A robotic thumb hangs on a flexible strip, and this piece holds the strip down on the thumb's root. Measured from the middle of the hinge line, with z towards the thumb tip, the strip covers the root to z 13.5, with a 29 mm long bead 0.2 mm high at z 5.2; M2x5 countersunk screws enter the thumb at x ±9, z 9.2; and a 3.5 mm return spring crosses the hinge at x 0 to a 3.6 mm stud at z 6.2. When the thumb is open the piece lies in a pocket of the palm that leaves 2.3 mm above the strip, 29.8 mm along the hinge and 14 mm from the hinge line. It works indoors, and 150 are made a year.

The palm's pocket leaves little height, so this is a flat plate, 29 x 12.2 mm and 1.9 mm thick, with 0.4 mm to spare above it. I print it in PLA on the face that clamps. That face comes out flat and presses evenly on the strip.

The plate is as long as the bead and squeezes all of it except where the spring passes. It starts 1.3 mm from the hinge line, which leaves the strip free to bend there.

Both screw heads are countersunk flush, as a standing head would take up the gap to the palm. A notch 4.3 mm wide, open towards the hinge, lets the spring and its stud through. It ends 8.35 mm from the hinge line, so the plate stays in one piece behind it.

The model, in build123d:

```python
"""Thumb ligament clamp."""

from functools import cache
from build123d import *

SUB = Mode.SUBTRACT
HEAD_H = 1.2
SINK_D = 4.1
PASS_D = 2.3
MITRE_GAP = 1.3
LIG_T = 1.2
FACE = LIG_T / 2
SPRING_D = 3.5
THUMB_LIG = (40, 16, 13.5)  # the strip: along the hinge, before the hinge line, and beyond it on the thumb's root
THUMB_CLAMP_W, THUMB_CLAMP_T, THUMB_CLAMP_SCREWS = 29, 1.9, [(-9, 9.2), (9, 9.2)]
THUMB_HOOK_AT = 6.2


def facing(place, way):
    return Plane(place, z_dir=way).location


def plan(y):
    """The sketch plane at y, with x and z as its axes; it faces -y, towards the thumb."""
    return Plane.XZ.offset(-y)


def screw_seat(place, below, above=12):
    """Counterbore, countersink and clearance hole for an M2 screw whose head is at this place."""
    cone = HEAD_H - (PASS_D - 2) / 2
    with BuildPart() as seat:
        with BuildSketch(Plane.XZ):
            Polygon((0, -below), (PASS_D / 2, -below), (PASS_D / 2, -cone), (SINK_D / 2, (SINK_D - PASS_D) / 2 - cone), (SINK_D / 2, above), (0, above), align=None)
        revolve(axis=Axis.Z)
    return seat.part.moved(place)


def from_back(x, y, z):
    return facing((x, y, z), (0, 1, 0))


@cache
def make_thumb_clamp():
    with BuildPart() as clamp:
        with BuildSketch(plan(FACE + THUMB_CLAMP_T)):
            with Locations((0, (MITRE_GAP + THUMB_LIG[2]) / 2)):
                RectangleRounded(THUMB_CLAMP_W, THUMB_LIG[2] - MITRE_GAP, 1.5)
            SlotCenterToCenter(2 * THUMB_HOOK_AT, SPRING_D + 0.8, rotation=90, mode=SUB)
        extrude(amount=THUMB_CLAMP_T)
        add([screw_seat(from_back(x, FACE + THUMB_CLAMP_T, z), 3) for x, z in THUMB_CLAMP_SCREWS], mode=SUB)
    return clamp.part


result = make_thumb_clamp()
```
